- Joins two halves of a toy tool arm whose studded faces look at each other.
- Each face is round, 15.8 mm across, with four studs 4.8 mm wide and 1.7 mm high at ±4 mm in both directions from the common axis. The studs' outer sides are cut back to a 15.5 mm circle.
- The two sets of studs lie in line. The distance between the faces is free.
- A 4.75 mm cross axle should be able to pass along the axis.
- The outer half is 40 mm long and weighs less than 10 g. Held level, it loads the joint with about 2 mN m.
- Children press it together and pull it apart. 50,000 a year.

Studs come from both sides, so ordinary pockets with a roof between them would make the joint thick. Four openings go right through instead. Two studs of 1.7 mm meet in each, and a thickness of 3.6 mm keeps them 0.2 mm apart.

The openings are squares turned by 45 degrees, 4.77 mm between flats. Because the studs' outer sides are cut away, the outer flat does not touch. The two flats beside it grip the stud 0.03 mm tight. The openings have no draft, so both faces hold alike.

A 4.78 mm bore passes the axle, and 0.9 mm of wall remains between it and each opening. Outside, the plate is 16.4 mm square with rounded corners, which leaves about 1.4 mm beyond the openings.

ABS, injection moulded and parted at mid-thickness; the outer sides are drafted both ways from there.

The part in FreeCAD (millimetres):

```python
"""Coupling plate."""

import math

import FreeCAD as App
import Part
from FreeCAD import Vector

PITCH = 8.0
WALL = 1.5
STUD_D = 4.8
SEAT = STUD_D - 0.02  # the axle's bore; the openings for the studs are 0.01 narrower
DRAFT = 0.6
STUDS_2X2 = [(x, y) for x in (-PITCH / 2, PITCH / 2) for y in (-PITCH / 2, PITCH / 2)]
COUPLING = 3.6
COUPLING_W = 16.4
COUPLING_SEAT = SEAT - 0.01  # without draft
Z = Vector(0, 0, 1)


def rounded_square(width, corner, z):
    half = width / 2
    straight = half - corner
    middle = straight + corner * math.sqrt(0.5)
    edges = []
    for angle in (0, 90, 180, 270):
        turn = App.Rotation(Z, angle)
        a, b, c, d = [
            turn.multVec(Vector(x, y, z))
            for x, y in ((half, -straight), (half, straight), (middle, middle), (straight, half))
        ]
        edges += [Part.LineSegment(a, b).toShape(), Part.Arc(b, c, d).toShape()]
    return Part.Wire(edges)


def both_ways(width, corner, height):
    """A drafted prism on both sides of the parting line."""
    inset = height / 2 * math.tan(math.radians(DRAFT))
    upper = Part.makeLoft(
        [
            rounded_square(width, corner, 0),
            rounded_square(width - 2 * inset, corner - inset, height / 2),
        ],
        True,
        True,
    )
    return upper.fuse(upper.mirror(Vector(0, 0, 0), Z)).removeSplitter()


plate = both_ways(COUPLING_W, 1.5, COUPLING)
openings = [Part.makeCylinder(SEAT / 2, 2 * COUPLING, Vector(0, 0, -COUPLING))]
# takes studs from both sides, each between flats
seat = Part.Face(rounded_square(COUPLING_SEAT, WALL, -COUPLING)).extrude(Z * (2 * COUPLING))
seat.rotate(Vector(0, 0, 0), Z, 45)
openings += [seat.translated(Vector(x, y, 0)) for x, y in STUDS_2X2]

result = plate.cut(openings)
Part.show(result)
```
